- Rear wall of a breaker's steel drive box; it carries the hand controls.
- Datum: middle of its lower edge, x to the right seen from inside, z up.
- It meets the floor rim at z = 0, the 2.5 mm roof flange at z = 241.5 and the end plates, flush at x = ±480. All are mild steel.
- Control shaft's boss, 18 mm, at (350, 197.5): that shaft's only bearing.
- Pointer boss, 18 mm, at (-198, 84.5), and charging boss, 30 mm, at (205, 177.5): each must shift 1 mm any way to suit a bearing inside.
- Cable gland M16 at (-75, 212.5); 8 mm spring pins at (318.6, 230.5) and (375.4, 30.4).
- Relays, 136 x 90, are reached at (-368, 127.5). Their cover is 214 square, on eight 9 mm rivet nuts at (±96, ±60) and (±60, ±96) from there.
- Handle stops outside take 250 N x 190/140 = 340 N from the charging handle, and 250 N x 75/36 = 520 N from the control handle.
- Outdoors, -40 to +40 °C, IP54; 600 a year.

The wall has to close the box and hold three shaft bosses, two of which must find their own place. Nothing on it needs a fold, so it is one flat laser-cut sheet, 960 x 241.5 mm. Mild steel welds readily to the rim, flange and ends, and 2.5 mm matches the flange, so that the seam lies flush. Powder coat follows after welding.

The control boss gets a hole of 18.3 mm, because the wall alone locates that shaft. The pointer and charging bosses get 20 and 32 mm: they float 1 mm each way until their shafts have lined them up, and are tightened then. The spring pins stand in 8.1 mm holes, which place them for welding.

The hatch is 170 mm square. That clears the relays by 17 mm at each end and leaves a land 22 mm wide under the cover, with the rivet nuts along its middle and room for a gasket on both sides of them.

The model, in FreeCAD:

```python
"""Box back. x is the brief's x, y is the brief's z + 72.5, and z runs inward from the outer face."""

import FreeCAD as App
import Part
from FreeCAD import Vector
from math import cos, radians, sin


def polar(centre, radius, angle):
    return (centre[0] + radius * cos(radians(angle)), centre[1] + radius * sin(radians(angle)))


SIDES = (-1, 1)
RIVET_NUT_D = 9
RIVET_NUT_HEAD_T = 1.5
BOX_L = 960
TOP = 330
WALL = 2.5
SEAM_Z = TOP - 16  # the wall's upper edge, welded to the roof flange
FOOT_H = 65
BASE_T = 3
RIM_T = 3
GASKET_GAP = RIVET_NUT_HEAD_T  # base plate and covers are drawn tight on the heads of the rivet nuts, which set the squeeze of the foam
RIM_Z = FOOT_H + BASE_T + GASKET_GAP
FLOOR = RIM_Z + RIM_T
HATCH_PITCH = (96, 60)
HATCH = 170
HATCH_Z = 200
HATCH_R, RELAY_HATCH = 12, (-368, HATCH_Z)  # corner radius and middle of the relays' hatch
HATCH_HOLES = [(a * u, b * v) for u, v in (HATCH_PITCH, HATCH_PITCH[::-1]) for a in SIDES for b in SIDES]
GLAND_HOLE = 16.3
BOSS_D = 18
CHARGE_BOSS_D = 30
BOSS_FLOAT = 1
STUD_D = 8
POINTER = (-198, 157)
CAM = (205, 250)
PEG_D = 6
CHARGE_PEG, HANDLE_SPRING_L = polar(CAM, 35, 78), 101
CHARGE_ANCHOR = polar(CHARGE_PEG, HANDLE_SPRING_L + (PEG_D + STUD_D) / 2, 10)
CONTROL = (350, 270)
CONTROL_EAR = polar(CONTROL, 55, -80)
CONTROL_HOOK = 9
CONTROL_ANCHOR = polar(CONTROL_EAR, HANDLE_SPRING_L + CONTROL_HOOK + STUD_D / 2, -82)  # the spring centres the handle, and carries the lever's weight
SENSOR_GLAND = (-75, 285)


def pierce(plate, d, *places):
    """The plate with round holes through it."""
    return plate.cut([Part.makeCylinder(d / 2, WALL + 2, Vector(x, y, -1)) for x, y in places])


back = Part.makeBox(BOX_L, SEAM_Z - FLOOR, WALL, Vector(-BOX_L / 2, FLOOR, 0))
back = pierce(back, BOSS_D + 0.3, CONTROL)
back = pierce(back, BOSS_D + 2 * BOSS_FLOAT, POINTER)
back = pierce(back, CHARGE_BOSS_D + 2 * BOSS_FLOAT, CAM)
back = pierce(back, GLAND_HOLE, SENSOR_GLAND)
back = pierce(back, STUD_D + 0.1, CHARGE_ANCHOR, CONTROL_ANCHOR)

hatch_x, hatch_y = RELAY_HATCH
hatch = Part.makeBox(HATCH, HATCH, WALL + 2, Vector(hatch_x - HATCH / 2, hatch_y - HATCH / 2, -1))
hatch = hatch.makeFillet(HATCH_R, [e for e in hatch.Edges if e.BoundBox.ZLength > WALL])
back = back.cut(hatch)
back = pierce(back, RIVET_NUT_D, *[(hatch_x + x, hatch_y + y) for x, y in HATCH_HOLES])

result = back
Part.show(result)
```
